Six plastic sample tubes stand in a row in an incubator. This part keeps them upright at mid-height. Datum: its centre, X along the row, mm.

- Tubes: at X ±18, ±54, ±90, Y 0. They are 17 across at most below the neck and 16.4 at this height, and drop in from above. Their weight rests lower down.
- Each tube needs a way to be steadied from the front, since diameters vary.
- Two posts, 8 across, carry the part at (±36, 0) and enter its underside by 1. An M3 countersunk screw, 10 long, goes down into each and needs 6 of thread in the post.
- Load: 20 N sideways, anywhere along the edge.
- Room: 236 x 38.
- Condensation, ethanol wipes.
- Quantity: 100 a year.

A 17.5 bore passes a 17 mm tube but leaves it loose at this height, where it is 16.4. So an M3 thread runs from the front edge into each bore, and a set screw steadies the tube.

That thread fixes two sizes. The plate is 5 thick, which leaves 1 mm of metal above and below it. At 32 wide, the web in front of each bore is 16 - 8.75 = 7.25 mm, all of it thread.

Over each post, 5 less the seat of 1 leaves 4, so a 10 mm screw puts 6 into the post. Its head sinks flush. The seats are 8.1 across.

The material is 6061 flat bar, milled in two set-ups and anodised; the cross threads are tapped in a jig. Bores have 0.3 lead-ins. Tubes, set screws and posts need 6 + 6 + 2 = 14 holes, and the plate has no others. No hose or pin passes here, so two rows of seven 4 mm holes beside the bores would serve nothing and double the drilling to 28.

The model, in build123d:

```python
"""Rack plate. Origin: the middle of the underside; the front is toward -Y."""

from build123d import *

SIDES = (-1, 1)
CLEAR = {2: 2.4, 2.5: 2.9, 3: 3.4}  # clearance holes
SINK_D = {2: 4.6, 3: 6.8}  # countersinks for ISO 10642
LEAD = 0.3  # lead-in on bores, chamfer on the outer edges
TUBE_PITCH = 36
CHANNELS = 6
TUBE_X = [(k - (CHANNELS - 1) / 2) * TUBE_PITCH for k in range(CHANNELS)]
RACK_R = 4
SHELF_L = 230
SHELF_W = 32
SHELF_T = 5
TUBE_BORE = 17.5  # takes a 15 mL centrifuge tube
POST_D = 8
POST_SINK = 1
POST_PLAY = 0.1
POST_AT = [(s * TUBE_PITCH, 0) for s in SIDES]


def at_height(points, z, y=0):
    return [(px, py + y, z) for px, py in points]


def from_below(points, z, y=0):
    return [Location(p, (180, 0, 0)) for p in at_height(points, z, y)]


def led_in(d, deep, lead=LEAD):
    CounterSinkHole(d / 2, d / 2 + lead, deep, 90)


def countersunk(deep, d=3):
    CounterSinkHole(CLEAR[d] / 2, SINK_D[d] / 2, deep, 90)


def outer_edges(part, end):
    return part.faces().sort_by(Axis.Z)[end].outer_wire().edges()


with BuildPart() as shelf:
    with BuildSketch():
        RectangleRounded(SHELF_L, SHELF_W, RACK_R)
    extrude(amount=SHELF_T)
    chamfer(outer_edges(shelf, -1) + outer_edges(shelf, 0), LEAD)
    with Locations(*[(x, 0, SHELF_T) for x in TUBE_X]):
        led_in(TUBE_BORE, SHELF_T)
    with Locations(*from_below(POST_AT, 0)):
        Hole((POST_D + POST_PLAY) / 2, POST_SINK)
    with Locations(*at_height(POST_AT, SHELF_T)):
        countersunk(SHELF_T)
    with Locations(*[Location((x, -SHELF_W / 2, SHELF_T / 2), (90, 0, 0)) for x in TUBE_X]):
        Hole(3 / 2, SHELF_W / 2)

result = shelf.part
```
